- Outer face of a guard over a brush's belt drive; it also has to close the guard's rear end. A separate 2 mm strip, welded on, will close top, nose and underside.
- Datum: brush axis on the outer face of the plate that carries the drive; x forward, z up.
- Pulleys at (0, 0) and (−160, 5), 48 mm across, standing 34.3 mm off the plate with their screws.
- Four hexagonal pillars, 40 mm high and 6 mm across flats, tapped M4, at (−146, 41), (−146, −32), (5, 34) and (5, −34).
- The plate ends at x −201, z 53.5 (59.5 behind x −117) and z −42, with a nose of 43 mm radius; the guard stays inside it.
- Spray, knocks, fingers. 300 a year.

The outline follows the drive: square at the rear, then tapering to a nose of 41 mm radius about the brush axis. The nose can't be much smaller, since the front pillars' corners reach 37.8 mm and the strip's inner face lies at 39 mm. Everything stays 1 to 8 mm inside the plate's edge.

I cut it from 2 mm 5052 and fold the rear edge down 40 mm to the plate. That closes the rear in the same piece, so the strip needs no fourth side. The fold's outer face is at x −193, and its inside clears the motor's pulley by 7 mm. Over the pulley screws 5.7 mm remain.

Four 4.5 mm holes take M4 screws into the pillars. After tumbling and welding, the guard is powder coated as one.

The model, in OpenSCAD:

```openscad
// Cover lid. Welded to the strip; its rear edge is folded down to close the cover. The origin is on the brush's axis at the lid's inner face, 40 mm outward from the plate; y points outward.

$fn = 180;

CLEAR_4 = 4.5;
FRAME_T = 2.5;
COVER_T = 2;
WEB_X = 328;
LUG_RISE = 31;
PIVOT_X = WEB_X + LUG_RISE;
BRUSH_X = 507;
BEAM_W = 30;
BEAM_BACK = PIVOT_X + LUG_RISE - BRUSH_X;
BEAM_FRONT = BEAM_BACK + BEAM_W;
COVER_BACK = -193;
COVER_TOP = 52;
COVER_NOSE = 41;
COVER_DEPTH = 40;
COVER_SCREWS = [[-146, 41], [-146, -32], [5, 34], [5, -34]];

function polar(centre, radius, degrees) = centre + radius * [cos(degrees), sin(degrees)];

function arc(centre, radius, from, to, steps = 24) =
    [for (i = [0:steps]) polar(centre, radius, from + (to - from) * i / steps)];

// Stands an XY profile up in the side view, with its y along z.
module side_view() {
    rotate([90, 0, 0]) children();
}

// Through holes that reach to both sides of the plane.
module holes(d, spots, reach = FRAME_T) {
    for (p = spots)
        translate(p) cylinder(d = d, h = 2 * reach, center = true);
}

// Section through the folded sheet; the inside radius is t.
module folded(back, depth, front, t) {
    bend = [back + 2 * t, -t];
    polygon(concat(
        [[back, -depth]],
        arc(bend, 2 * t, 180, 90),
        [[front, t], [front, 0]],
        arc(bend, t, 90, 180),
        [[back + t, -depth]]
    ));
}

// Side outline: square from the rear to BEAM_FRONT, then tapering to a round nose about the brush's axis.
module nosed(back, top, bottom, nose) {
    hull() {
        translate([back, bottom]) square([BEAM_FRONT - back, top - bottom]);
        circle(nose);
    }
}

t = COVER_T;

difference() {
    union() {
        translate([0, t, 0]) side_view() linear_extrude(t)
            nosed(COVER_BACK + 2 * t, COVER_TOP, -COVER_NOSE, COVER_NOSE);
        translate([0, 0, -COVER_NOSE]) linear_extrude(COVER_TOP + COVER_NOSE)
            folded(COVER_BACK, COVER_DEPTH, BEAM_BACK, t);
    }
    side_view() holes(CLEAR_4, COVER_SCREWS);
}
```
